A cabinet lock is clamped in its door by a cover on the inside, which must press on the sheet round a round-ended 155.5 x 30.5 mm cut-out, whether the sheet is 1.5 or 3 mm thick. Depths run inward from the door's outside face and lengths from the spindle's axis, at one end centre of the cut-out: M4 countersunk screws, 12 mm long, enter 8 mm posts at (±9, 20) and (±9, 70), 15.65 mm deep, and one at (0, 136), 14.65 mm deep; a 24.5 mm spindle boss and a lock pocket under 29 mm wide, with end centres at 96 and 116 mm, stand through the cover; the body's trough reaches 4.65 mm deep, but 9.15 mm in a 28 mm shoulder round the spindle and 14.65 mm over its full width from the pocket to the far end, and a cam sweeps past at 22.65 mm. We need 50,000 a year for outdoor cabinets.

The cover is a deep tray, moulded in black PA6 with 30% glass for stiffness, with 1.8 mm walls, a 2 mm floor and 1 degree of draft. Its rim, 159.6 x 34.6 mm outside, lands just beyond the cut-out's edge.

The tray is 18.45 mm high. On a 1.5 mm door its screw pads stand 0.3 mm off the posts, and on a 3 mm door 1.8 mm, so the screws always clamp the sheet. On the thick door its back is still 1.2 mm clear of the cam.

Since the pads never touch, the floor carries the screws' pull. A 1.2 mm rib on each side of both screw pairs takes it to the walls.

The openings clear the boss by 1 mm and the pocket by about half that. The mould forms the countersinks, which sink the heads below the face.

CAD program (OpenSCAD, mm):

```openscad
// Rear cover, drawn with its pads on the posts.
//
// The origin is on the spindle's axis, 1.35 mm outside the door's outside face; +z runs into the cabinet, and the brief's lengths run along -y.

$fn = 96;
eps = 0.01;

DRAFT = 1;
CORE_DRAFT = 0.5;
FOOT_Y = -125;  // centre of the far round end
M4_HEAD = 7.5;
M4_CLEAR = 4.5;
TUB_W = 30;  // passes a door cut-out of 155.5 x 30.5
LAND_Z = 1.35;
POCKET_Y = [-96, -116];
BOSS_D = 24.5;
POST_Z = 17;
END_POST_Z = 16;
SCREWS = [for (y = [-20, -70], x = [-9, 9]) [x, y]];
END_SCREW = [0, -136];
COVER_W = 34;
COVER_Z = 21;
COVER_WALL = 1.8;
COVER_FLOOR = 2;
DOOR_T = 1.5;
MOUTH_Z = LAND_Z + DOOR_T - 0.3;  // every door lifts the cover off its posts, so the screws clamp the door against the lock's body
RIB_T = 1.2;
RIB_Z = 7;
RIB_PITCH = 10.2;  // a rib on each side of a pair of screws carries their pull to the walls
SINK = 1.1;  // screw heads under the cover's face
END_SINK = 2;

inside = COVER_W - 2 * COVER_WALL;

// A round-ended prism between the centres y0 and y1 that narrows from z0 down to z1, with its upper edge rounded.
module oval(y0, y1, width, z0, z1, draft = DRAFT, fillet = 0) {
    r = width / 2;
    xc = r - fillet * (1 + sin(draft)) / cos(draft);
    edge = fillet > 0
        ? [for (i = [0:12])
            let (a = -draft + (90 + draft) * i / 12)
            [xc + fillet * cos(a), z0 - fillet + fillet * sin(a)]]
        : [[r, z0]];
    hull()
        for (y = [y0, y1])
            translate([0, y, 0])
                rotate_extrude()
                    polygon(concat(
                        [[0, z1], [r - (z0 - z1) * tan(draft), z1]],
                        edge,
                        [[0, z0]]
                    ));
}

module peg(spots, d, z0, z1, draft = DRAFT) {
    h = abs(z1 - z0);
    for (p = spots)
        translate([p.x, p.y, z0])
            mirror([0, 0, z1 < z0 ? 1 : 0])
                cylinder(h = h, r1 = d / 2, r2 = d / 2 - h * tan(draft));
}

module countersink(spots, z, d, hole) {
    for (p = spots)
        translate([p.x, p.y, z])
            rotate_extrude()
                polygon([
                    [0, -6], [hole / 2, -6], [hole / 2, -(d - hole) / 2],
                    [d / 2, 0], [d / 2, eps], [0, eps]
                ]);
}

module ribs() {
    w = COVER_W - COVER_WALL;
    h = COVER_Z - 1 - RIB_Z;
    slim = 2 * h * tan(CORE_DRAFT);
    for (s = SCREWS, side = [-1, 1])
        if (s.x > 0)
            translate([0, s.y + side * RIB_PITCH / 2, COVER_Z - 1])
                mirror([0, 0, 1])
                    linear_extrude(height = h, scale = [1 - slim / w, 1 - slim / RIB_T])
                        square([w, RIB_T], center = true);
}

module cover() {
    difference() {
        union() {
            difference() {
                oval(0, FOOT_Y, COVER_W, COVER_Z, MOUTH_Z, -DRAFT, fillet = 0.7);
                oval(0, FOOT_Y, inside, COVER_Z - COVER_FLOOR, MOUTH_Z - eps, -DRAFT, fillet = 0.45);
            }
            ribs();
            peg(SCREWS, 10, COVER_Z - COVER_FLOOR + eps, POST_Z);
            peg([END_SCREW], 10.4, COVER_Z - COVER_FLOOR + eps, END_POST_Z);
        }
        peg([[0, 0]], BOSS_D + 2, COVER_Z + eps, END_POST_Z, -DRAFT);
        oval(POCKET_Y[0] + 1.5, POCKET_Y[1], TUB_W - 0.4, COVER_Z + eps, END_POST_Z - eps, -DRAFT);
        countersink(SCREWS, COVER_Z, M4_HEAD + 2 * SINK, M4_CLEAR);
        peg([END_SCREW], M4_HEAD + 0.6, COVER_Z - END_SINK + 0.3, COVER_Z + eps, -DRAFT);
        countersink([END_SCREW], COVER_Z - END_SINK + 0.3, M4_HEAD + 0.6, M4_CLEAR);
    }
}

cover();
```
